Please design the seal between a solenoid's steel core and its moulded cap. It keeps damp that gets past the case's rim or along the winding leads out of the contact chamber.

The core's face is flat. The cap has a round recess for the seal, 47.2 mm across and 0.8 mm deep, and lands hard on the core around it. Positions are from the common axis:

- The contact chamber opens in the recess: 16 × 40 mm, corners R2.5, long side along 90°.
- In its middle an 8.6 mm spring passes through to the core.
- Two lead posts, 5.3 mm across here, pass at radius 17.5 mm, at -25° and 155°.
- The winding's ground lead comes through a 2.5 mm hole in the core at 20° and radius 18 mm, and is welded to the core's face from there in to radius 13.5 mm. The cap has a 9 mm relief over it, centred at radius 15.5 mm.

It sees -30 to 90 °C and traces of oil. 200,000 a year.

With a hard stop at 0.8 mm, the sheet's thickness sets the squeeze: 1 mm nitrile rubber gives 20%. Common sheet varies by about ±0.2 mm, and at 0.8 mm it wouldn't be squeezed at all, so it must be ordered to ±0.1 mm, which gives 11 to 27%. Nitrile stands the oil and the temperature, and a flat shape can be cut with a steel-rule die.

- The outside is 46.6 mm, 0.3 mm a side less than the recess, so the rubber has room to spread.
- A 16 mm centre hole clears the spring.
- Two 5.5 mm holes fit closely round the posts, with 3 mm of rubber outside them.
- An 8 mm window at 20° keeps the seal off the weld, which would otherwise lift it. It leaves 3.8 mm of rubber toward the rim.

The seal isn't squeezed where it spans the chamber. Its narrowest squeezed strip, about 2.1 mm wide, lies between the chamber and the relief over the weld, so this is the place to watch in a leak test.

The part in FreeCAD (millimetres):

```python
"""Cap seal."""

from math import cos, radians, sin

import FreeCAD as App
import Part
from FreeCAD import Vector

LEAD_R = 17.5
LEAD_ANGLE = 25
LEAD_S = (LEAD_R * cos(radians(LEAD_ANGLE)), -LEAD_R * sin(radians(LEAD_ANGLE)))
LEAD_M = (-LEAD_S[0], -LEAD_S[1])
GROUND_ANGLE = 20
CHIMNEY_D = 5.5
GASKET_D = 46.6
GASKET_BORE = 16
GASKET_T = 1
RELIEF_R = 15.5
WINDOW_D = 8  # the opening for the ground lead's weld on the core


def ring(outside, bore, length):
    return Part.makeCylinder(outside / 2, length).cut(Part.makeCylinder(bore / 2, length))


def radial(r):
    """A place on the ground lead's radius."""
    return r * cos(radians(GROUND_ANGLE)), r * sin(radians(GROUND_ANGLE))


seal = ring(GASKET_D, GASKET_BORE, GASKET_T)
for x, y in (LEAD_M, LEAD_S):
    seal = seal.cut(Part.makeCylinder(CHIMNEY_D / 2, GASKET_T + 2, Vector(x, y, -1)))
x, y = radial(RELIEF_R)
seal = seal.cut(Part.makeCylinder(WINDOW_D / 2, GASKET_T + 2, Vector(x, y, -1)))

result = seal
Part.show(result)
```
